This is the upright wall of a honey centrifuge's drum, 120 a year, wetted by honey and by wash water at 60 °C. Heights are from its lower edge, radii from the machine's axis. It stands on three flat arms, whose end plates touch it at 24 mm and are joined to it there; a floor with a rim of 1002 mm outside diameter, upright for 10 mm and then bent inwards at 4 mm outside radius, enters from below and is sealed to it. Two 50 mm outlet pipes, 120° apart, pass through at 41 mm. A clamping band of 500.8 mm inside radius grips it from 686 to 731 mm, and lids lie on its top edge at 740 mm. Inside, parts turn at up to 489 mm radius; outside, three legs start at 511.8 mm, each 60° from a pipe. With one comb missing, about 250 N circles at the top and 300 N at the bottom. The whole machine must stay light.

Mass points to thin sheet: 0.8 mm stainless 304 weighs about 15 kg here. The blank is punched flat with both outlet holes, 50.1 mm for the pipes, then rolled to 1000 mm bore and closed with one butt weld, which can hide behind a leg. That leaves 11 mm to the turning parts.

Thin sheet needs shape to stay round. Two beads rise 6 mm at 120 and 640 mm, clear of outlets and band. They bulge outwards, so they take nothing from the 11 mm, and still stay 5 mm short of the legs. Two shallower ones, 1.2 mm, lie between them. The top edge is curled outwards to an 8 mm roll, which stiffens it, gives the lids a smooth seat and leaves no sharp edge where frames are lifted in. The roll ends just above the band.

The lowest 10 mm is widened to 1002.4 mm bore, so that it takes the floor's rim and the wall above continues almost flush. The rim has 1002 mm outside, and a bore of the same size would give it no play to slip in; this one leaves 0.2 mm all round.

CAD program (OpenSCAD, mm):

```openscad
// Shell.

$fn = 96;

DRUM_R = 500;  // inside radius
DRUM_H = 740;  // height
DRUM_Z = 394;  // lower edge
WALL = 0.8;  // sheet; the dressed butt weld isn't drawn
CURL_R = 4;  // rolled rim
CURL_ANGLE = 240;
SEAM_H = 10;  // the widened end that takes the floor, with 0.2 play all round
SEAM_STEP = 1.2;
SEAM_RAMP = 4;
BEADS = [[120, 12, 6], [198, 11, 1.2], [562, 11, 1.2], [640, 12, 6]];  // height, half width, rise
PIPE_HOLE = 50.1;
VALVE_ANGLES = [270, 30];
VALVE_Z = 435;

ARC_STEPS = 6;  // segments in each arc of a step
CURL_STEPS = 32;

// With z pointing away from the shaft and y up.
module facing(angle, r, z) {
    rotate([0, 0, angle])
        translate([r, 0, z])
            rotate([90, 0, 90])
                children();
}

// Two arcs that step the wall in or out, without the start point.
function jog(start, end, sheet = 0) =
    let (
        rise = end.y - start.y,
        lean = 2 * atan((end.x - start.x) / rise),  // of the wall, from upright
        r = rise / (2 * sin(lean))
    )
    [
        for (i = [1 : ARC_STEPS])
            let (a = lean * i / ARC_STEPS)
            start + r * [1 - cos(a), sin(a)] + sheet * [cos(a), -sin(a)],
        for (i = [ARC_STEPS - 1 : -1 : 0])
            let (a = lean * i / ARC_STEPS)
            end - r * [1 - cos(a), sin(a)] + sheet * [cos(a), -sin(a)]
    ];

// A step out and back, with one arc over the crown.
function bead(start, crown, end, sheet = 0) = concat(
    [start + [sheet, 0]],
    jog(start, crown, sheet),
    jog(crown, end, sheet)
);

// Point on the rolled rim, turned clockwise from the wall.
function curl(r, turn) =
    [DRUM_R + CURL_R + r * cos(180 - turn), DRUM_H - CURL_R + r * sin(180 - turn)];

function reversed(points) = [for (i = [len(points) - 1 : -1 : 0]) points[i]];

seam = [DRUM_R + SEAM_STEP, SEAM_H];
below = [DRUM_R, SEAM_H + SEAM_RAMP];

// One face of the wall, upwards, from the floor end to the last bead.
function face(sheet = 0) = concat(
    [[seam.x + sheet, 0], seam + [sheet, 0]],
    jog(seam, below, sheet),
    [
        for (b = BEADS)
            let (z = b[0], half = b[1], rise = b[2])
            each bead([DRUM_R, z - half], [DRUM_R + rise, z], [DRUM_R, z + half], sheet)
    ]
);

profile = concat(
    // inside face, upwards
    face(),
    // rolled rim, out and back
    [for (i = [0 : CURL_STEPS]) curl(CURL_R, CURL_ANGLE * i / CURL_STEPS)],
    [for (i = [CURL_STEPS : -1 : 0]) curl(CURL_R - WALL, CURL_ANGLE * i / CURL_STEPS)],
    // outside face, downwards
    reversed(face(WALL))
);

module shell() {
    difference() {
        rotate_extrude($fn = 360)
            polygon(profile);
        for (a = VALVE_ANGLES)
            facing(a, DRUM_R - 10, VALVE_Z - DRUM_Z)
                cylinder(d = PIPE_HOLE, h = 20);
    }
}

shell();
```
